This part is the floor of a small toy car. It ties the two sides together, carries a sliding cell drawer on top and has a magnet case screwed on below. Positions are from its own middle, x along the car.

- Side plates: 2.5 mm thick, inner faces 42 mm apart. Each has two mortises, 15.2 mm long and 2.7 mm high, centred at x = ±15 mm.
- Axles: 2 mm across, at x = ±32 mm, their tops level with this part's upper face. They must turn freely.
- Drawer: 59 g with cells, slides along x over the whole upper face.
- Magnet case: about 11 g, held by two ST2.2 tapping screws at x = ±16 mm on the centre line. They must bite in this part.
- Indoor, dry use; pupils assemble it with glue.
- 10,000 a year.

The part is flat and lightly loaded, so it is laser cut from 2.5 mm MDF, which enters the 2.7 mm mortises with room for glue. The body is 42 mm wide and fills the space between the side plates, so its long edges set their distance.

Two tabs on each side, 15 mm long and 30 mm apart, reach the plates' outer faces at 47 mm overall. Two spaced tabs keep the frame square better than one in the middle would. Their corners are chamfered 0.4 mm to find the mortises.

The length is 56 mm, which leaves 3 mm to the surface of each axle. Two 1.8 mm pilot holes, 32 mm apart, let the 2.2 mm screws cut their own thread in the board. The upper face has no other feature, so the drawer slides without a step.

CAD program (CadQuery, mm):

```python
"""Floor plate."""

import cadquery as cq

BOARD = 2.5
LEAD_IN = 0.4
CHASSIS_W = 47
BAY_W = CHASSIS_W - 2 * BOARD
FLOOR_L = 56
TAB_L = 15
TAB_PITCH = 30
SCREW_PITCH = 32
PILOT_D = 1.8

tabs = (
    cq.Workplane("XY")
    .rarray(TAB_PITCH, 1, 2, 1)
    .rect(TAB_L, CHASSIS_W)
    .extrude(BOARD)
    .edges("|Z")
    .chamfer(LEAD_IN)
)

plate = (
    cq.Workplane("XY")
    .rect(FLOOR_L, BAY_W)
    .extrude(BOARD)
    .union(tabs)
    .faces(">Z")
    .workplane(origin=(0, 0, BOARD))
    .rarray(SCREW_PITCH, 1, 2, 1)  # for the magnet's screws
    .hole(PILOT_D)
)

result = plate
```
